Six arms of a 36 kg drone are clamped between two parallel plates, and this is the lower one, 400 a year. From its middle, each arm's clamp block covers 70 to 112 mm out and 60 mm across, every 60° from +x, and takes four M4 screws in a 30 × 50 mm pattern centred 91 mm out. M3 screws pass for an arm stop 64.5 mm out on each arm line, for spacers 54 and 98 mm out midway between arms, and for a live 50 V circuit board's posts 42 mm out at 30°, 150°, 210° and 330°. The main leads pass the middle in a 32 mm hole. Rotor thrust of 150 N acts 815 mm out, and the other plate is about 51 mm away, centre to centre; a shell allows 117 mm from the middle.

Thrust bends each arm upward, which pulls this plate outward along its own plane. About the clamp's middle the moment is 150 × 0.724 = 109 N m. Over 51 mm between plates that makes 2.1 kN. Across a strip as wide as the 60 mm clamp block and 3 mm thick, less two 4.5 mm holes, the stress is about 14 MPa.

Phenolic laminate carries that easily. It is cheap, light and does not conduct, which matters under a live board. Everything is flat, so the plate is routed from 3 mm sheet with no tooling.

The outline has six straight edges, 63 mm long and 112 mm out, that back the 60 mm clamp blocks fully. Between them it draws in to 109 mm, and the corners are rounded by 4 mm. Screw holes have normal clearance, 4.5 mm for M4 and 3.4 mm for M3, and the 32 mm hole for the leads is at the middle, away from the clamps.

CAD program (CadQuery, mm):

```python
"""Lower plate."""

import math
import cadquery as cq

ARMS = 6
CLEAR = {3: 3.4, 4: 4.5, 5: 5.5}
LEAD_HOLE = 32
PLATE_T = 3
PLATE_R, PLATE_HALF, PLATE_NOTCH = 112, 33, 109
CLAMP_FROM = 70
CLAMP_L = 42
CLAMP_MID, CLAMP_PITCH = CLAMP_FROM + CLAMP_L / 2, (30, 50)
ROOT_R = 66  # the tube's inner end, on its stop screw
STOP_R = ROOT_R - 1.5
SPACER_RS = (54, 98)
POST_R, POST_ANGLES = 42, (30, 150, 210, 330)
ARM_ANGLES = [k * 360 / ARMS for k in range(ARMS)]


def polar(r, angle):
    return r * math.cos(math.radians(angle)), r * math.sin(math.radians(angle))


def on_arms(points):
    """The points (along, across) on every arm."""
    return [polar(math.hypot(x, y), a + math.degrees(math.atan2(y, x))) for a in ARM_ANGLES for x, y in points]


def grid(dx, dy, x=0.0):
    return [(x + i * dx / 2, j * dy / 2) for i in (-1, 1) for j in (-1, 1)]


CLAMP_SCREWS = on_arms(grid(*CLAMP_PITCH, CLAMP_MID))
INNER_SPACERS, OUTER_SPACERS = ([polar(r, a + 30) for a in ARM_ANGLES] for r in SPACER_RS)
BOARD_POSTS = [polar(POST_R, a) for a in POST_ANGLES]

LOWER_HOLES = [(CLEAR[4], CLAMP_SCREWS), (CLEAR[3], INNER_SPACERS + OUTER_SPACERS + BOARD_POSTS + on_arms([(STOP_R, 0)])), (LEAD_HOLE, [(0, 0)])]

part = (
    cq.Workplane("XY")
    .polyline(on_arms([(PLATE_R, -PLATE_HALF), (PLATE_R, PLATE_HALF), polar(PLATE_NOTCH, 30)]))
    .close()
    .extrude(PLATE_T)
    .edges("|Z")
    .fillet(4)
)

for d, places in LOWER_HOLES:
    part = part.faces(">Z").workplane(origin=(0, 0, 0)).pushPoints(places).hole(d)

result = part
```
